A firefighting robot's hood has sides made of two panels each, and 100 front left panels are needed a year. The datum is the seam with the rear panel, at the hull wall's crease; sizes run forward and up the cheek, in mm. The rear panel is 2 mm thick, ends half a millimetre behind the seam, and is butt-welded with a 1 mm gap that must stay even while the two are tacked. The hood's top strip is welded along 0/198, 284/171 and 424/2. Fixed to the panel are an M12 sprinkler at 174/45, an M20 charging socket at 46/46 and an M5 cable saddle at 211/146; an M6 screw at 251/22 holds it to the hull. It faces radiant heat and water.

The panel must match its 2 mm neighbour for a level butt weld, so it is 2 mm S235 as well, laser-cut flat. Bare, it would rust in the water, so the hood is painted once it is welded.

The even gap is the real problem. A welder could set it with loose spacers, but the laser can cut the spacers into the edge for nothing. Three lands, each 8 mm long and 1 mm proud, sit 8, 100 and 188 mm up the seam. Pushed against the rear panel, they set both the gap and the angle.

Holes are 12.5 mm for the sprinkler, 20.5 for the socket and 5.5 for the saddle. The hull screw gets 7 mm, because hood and hull are both weldments and their holes will wander. The free edges are broken by 0.4 mm after cutting, for the hands that lift the hood; the model leaves them square.

The model, in FreeCAD:

```python
"""Front cheek left. x runs to the rear, with the seam at x = -434, so a place s forward of the seam is at x = -434 - s; y runs up the cheek from the crease, and z outward from the inner face."""

import math
import FreeCAD as App
import Part
from FreeCAD import Vector

LUG_H = 8
CARCASS_T = 12
TRACK_T = LUG_H + CARCASS_T
SPROCKET, SPROCKET_R = Vector(490, 130, 0), 90
IDLER, IDLER_R = Vector(-495, 315, 0), 82
HOOD_T = 2
HOOD_LEAN = 18
ROOF_FRONT, ROOF_REAR = Vector(-169, 525, 0), Vector(367, 478, 0)
HOOD_TOE_U, LEDGE_U, HOOD_EDGE_H, LEDGE_H = -858, -49, 112, 128
HOOD_SCREWS = ((-685, 22), (-382, 22), (-80, 22))
SEAM_U, SEAM_W, SEAM_LAND, SEAM_LANDS = -434, 1, 8, (8, 100, 188)  # each cheek is butt-welded from two panels; three lands set the root gap
SADDLE_SCREWS = ((-645, 146), (-415, 174))
SPRINKLERS = ((-608, 45), (-211, 198))
LAMP_AT, SOCKET_AT = (-324, 107), (-480, 46)
CLEAR = {3: 3.4, 4: 4.5, 5: 5.5, 6: 6.6, 8: 9, 10: 10.5, 12: 12.5, 16: 16.5, 20: 20.5, 22: 22.5}
HOOD_HOLE = 7


def polar(r, angle):
    return Vector(r * math.cos(math.radians(angle)), r * math.sin(math.radians(angle)), 0)


def heading(v):
    return math.degrees(math.atan2(v.y, v.x))


def tangent(a, ra, b, rb):
    """The outward direction of a belt's straight run from wheel a to wheel b, anticlockwise."""
    return heading(b - a) - math.degrees(math.acos((ra - rb) / (b - a).Length))


def on_run(u, h):
    """(x, z) of a place u along the track's upper run and h across it, from the sprocket's axis."""
    return SPROCKET + polar(u, RUN_NORMAL - 90) + polar(h, RUN_NORMAL)


def run_place(p):
    return (p - SPROCKET).dot(polar(1, RUN_NORMAL - 90)), (p - SPROCKET).dot(polar(1, RUN_NORMAL))


RUN_NORMAL = tangent(SPROCKET, SPROCKET_R, IDLER, IDLER_R)
CREASE_H = SPROCKET_R + TRACK_T
HOOD_LINE = [on_run(0, HOOD_EDGE_H), on_run(0, LEDGE_H), on_run(LEDGE_U, LEDGE_H), ROOF_REAR, ROOF_FRONT, on_run(HOOD_TOE_U, HOOD_EDGE_H)]


def hole(place, d):
    return Part.makeCylinder(d / 2, HOOD_T + 2, Vector(place[0], place[1], -1))


def cheek(end, *fittings):
    """The front (end = -1) or rear panel of a cheek; fittings: (place, size) of what only this side has."""
    points = [Vector(u, (h - CREASE_H) / math.cos(math.radians(HOOD_LEAN)), 0) for u, h in map(run_place, HOOD_LINE)]
    side = Part.Face(Part.makePolygon(points + points[:1])).extrude(Vector(0, 0, HOOD_T))
    holes = []
    for *places, size in ((*SADDLE_SCREWS, 5), (*SPRINKLERS, 12), (LAMP_AT, 20), *fittings):
        holes += [hole(place, CLEAR[size]) for place in places]
    holes += [hole(place, HOOD_HOLE) for place in HOOD_SCREWS]
    side = side.cut(holes)

    length = 1000
    seam = SEAM_U + end * SEAM_W / 2
    side = side.common(Part.makeBox(length, length, HOOD_T + 2, Vector(seam if end > 0 else seam - length, -length / 2, -1)))
    if end < 0:
        side = side.fuse([Part.makeBox(SEAM_W, SEAM_LAND, HOOD_T, Vector(SEAM_U - SEAM_W / 2, v - SEAM_LAND / 2, 0)) for v in SEAM_LANDS])
    return side.removeSplitter()


result = cheek(-1, (SOCKET_AT, 20))
Part.show(result)
```
